One of these sets a shaker's speed, and another winds its timer, so the same part must suit both spindles.

Heights are from the control panel's face, on the spindle's axis.
- A brass bush, 12.1 mm across, is pressed in and sits from 7.5 to 20.5 mm. It holds the 6 mm spindle with an M3 set screw at 13.5 mm, which is reached from the side. The screw bears on the spindle's flat, which faces directly away from the scale mark that is set.
- A metal cap, 22.5 mm across and 1.5 mm thick, is glued on top with its underside at 23 mm.
- Below the knob, a fixing nut and thread reach 6 mm high within 6.5 mm radius. Two screw heads reach 2.4 mm high within 13.8 mm radius.
- Scale marks on the panel begin at 20 mm radius. The user must see which one is set.
- Torque: up to 300 N mm, with gloves.
- The panel must not rub.
- 2,000 a year.

With 2,000 a year, one injection mould in ABS serves both spindles. Even walls matter most, since thick ABS sinks, so the grip is cored out. Its wall is about 2 mm, and a separate hub of 16.5 mm diameter leaves 2.25 mm round the bush.

The grip tapers from 25.8 to 24.3 mm, which helps it out of the mould, and has 40 flutes 0.4 mm deep for gloves. At 300 N mm the fingers push with about 24 N at its rim.

A skirt 37 mm across brings a sunk index line to within 2 mm of the scale. The knob starts 1 mm off the panel, and its underside is hollow, so it clears the nut and the screw heads.

The hub's bore is 12 mm, 0.1 mm under the bush, for the press fit. A 4.5 mm hole through grip and hub, cut after moulding, lets the set screw and its key in. A recess 0.5 mm deep in the top centres the cap.

CAD program (CadQuery, mm):

```python
"""Knob. z = 0 is its underside, 1 mm above the control panel's face, so heights here are 1 mm less than from the panel."""

import math
import cadquery as cq


def polar(r, angle, x=0, y=0):
    return x + r * math.cos(math.radians(angle)), y + r * math.sin(math.radians(angle))


TICK_W = 0.8
TICK_DEEP = 0.3
SKIRT_D = 37
SKIRT_RIM = 1.5
SKIRT_H = 5
GRIP_D = 26
GRIP_TOP_D = 24.5
KNOB_H = 22.5
KNOB_WALL = 2
FLUTES = 40
FLUTE_DEEP = 0.4
CAP_D = 22.5
CAP_SINK = 0.5
KNOB_HUB_D = 16.5
BUSH_D = 12
BUSH_Z = 6.5
BUSH_L = 13
KNOB_SCREW_Z = 12.5
KEY_WAY_D = 4.5


def turned(*points):
    """A solid of revolution about z from its (radius, z) outline."""
    return cq.Workplane("XZ").polyline(points).close().revolve(360, (0, 0, 0), (0, 1, 0))


def fluted(r):
    """The corners of the fluted grip outline."""
    return [polar(r - 0.1 - k % 2 * FLUTE_DEEP, k * 180 / FLUTES) for k in range(2 * FLUTES)]


def knob_moulding():
    """The knob before its holes are cut; the index line points to +y."""
    grip, top, skirt, ceiling = GRIP_D / 2, GRIP_TOP_D / 2, SKIRT_D / 2, BUSH_Z + BUSH_L
    slope = math.degrees(math.atan2(SKIRT_H - SKIRT_RIM, skirt - grip))
    body = (
        cq.Workplane("XY", origin=(0, 0, SKIRT_H))
        .polyline(fluted(grip)).close()
        .workplane(offset=KNOB_H - SKIRT_H)
        .polyline(fluted(top)).close()
        .loft(ruled=True)
    )
    skirt_body = turned((0, 0), (skirt, 0), (skirt - 0.05, SKIRT_RIM), (grip, SKIRT_H), (0, SKIRT_H))
    hollow = turned(
        (0, 0), (skirt - KNOB_WALL, 0), (grip - KNOB_WALL - 0.4, SKIRT_H - 1.5),
        (top - KNOB_WALL - 0.2, ceiling), (KNOB_HUB_D / 2 + 0.2, ceiling),
        (KNOB_HUB_D / 2, BUSH_Z), (BUSH_D / 2 - 0.1, BUSH_Z), (BUSH_D / 2 - 0.3, ceiling), (0, ceiling),
    )
    cap_seat = cq.Workplane("XY", origin=(0, 0, KNOB_H - CAP_SINK)).circle(CAP_D / 2 + 0.05).extrude(CAP_SINK)
    tick = (
        cq.Workplane("XY")
        .box(TICK_W, skirt - grip, 2 * TICK_DEEP)
        .rotate((0, 0, 0), (1, 0, 0), -slope)
        .translate((0, (skirt + grip) / 2, (SKIRT_RIM + SKIRT_H) / 2))
    )
    return body.union(skirt_body).cut(hollow).cut(cap_seat).cut(tick)


bush = cq.Workplane("XY", origin=(0, 0, BUSH_Z)).circle(BUSH_D / 2).extrude(BUSH_L)
# way to the set screw
key_way = cq.Workplane("XZ", origin=(0, 0, KNOB_SCREW_Z)).circle(KEY_WAY_D / 2).extrude(GRIP_D)

result = knob_moulding().cut(bush).cut(key_way)
```
